Round the drive pulley of a linear module, which turns at up to 1,500 rpm, the housing is open above and below, and each opening needs a lid against dropped parts and fingers. Measured from the housing's front face, which abuts the module's end plate, and from its middle, the opening is 42 mm wide and 63 mm long, the housing 62 mm wide and 76 mm long, and its M3 threads lie at 13 and 60 mm, ±24.5 mm; on top the end plate is flush with the housing, and below it is cut back by 2.5 mm over a width of 66 mm. Load plates may pass 6 mm above the housing; the air is dry, and 800 lids are needed a year.

This is a flat cover with no load but a chance knock, so I cut it by laser from 2 mm 5052-H32 sheet, with no bends.

At 60 x 76 mm it laps the housing's cheeks by 9 mm on each side of the opening and stays 1 mm inside their outer edges. The screws put its middle 36.5 mm from the front face, so it reaches 1.5 mm over the end plate and covers the joint. Below, that edge fits into the plate's 2.5 mm cut-back. The holes are symmetrical about the lid's middle, so the same part serves above and below.

The four holes are countersunk to 6.3 mm. An M3 countersunk head is at most 1.7 mm high and so sinks fully into the sheet. Nothing then stands more than 2 mm above the housing, and load plates pass with 4 mm to spare. The corners are rounded to 3 mm.

CAD program (OpenSCAD, mm):

```openscad
// Housing lid. The origin is the middle of the face that lies on the housing,
// 36.5 mm from the housing's front face; y runs along the housing, and z away from it.

$fn = 96;

CLEAR = 3.4;        // M3
COUNTERSINK = 6.3;  // M3
HOUSING_L = 76;
LID_W = 60;
LID_T = 2;
LID_R = 3;
LID_HOLES = [49, 47];
BOTH = [-1, 1];
eps = 0.01;

// The corners of a rectangle about the origin.
module four(wide, long) {
    for (i = BOTH, j = BOTH)
        translate([i * wide / 2, j * long / 2, 0])
            children();
}

// A through hole with a 90 degree countersink, its mouth at z = 0.
module countersink(depth) {
    translate([0, 0, -depth - eps])
        cylinder(d = CLEAR, h = depth + 2 * eps);
    translate([0, 0, -COUNTERSINK / 2])
        cylinder(r1 = 0, r2 = COUNTERSINK / 2 + eps, h = COUNTERSINK / 2 + eps);
}

module lid() {
    difference() {
        linear_extrude(LID_T)
            offset(r = LID_R)
                square([LID_W - 2 * LID_R, HOUSING_L - 2 * LID_R], center = true);

        translate([0, 0, LID_T])
            four(LID_HOLES[0], LID_HOLES[1])
                countersink(LID_T);
    }
}

lid();
```
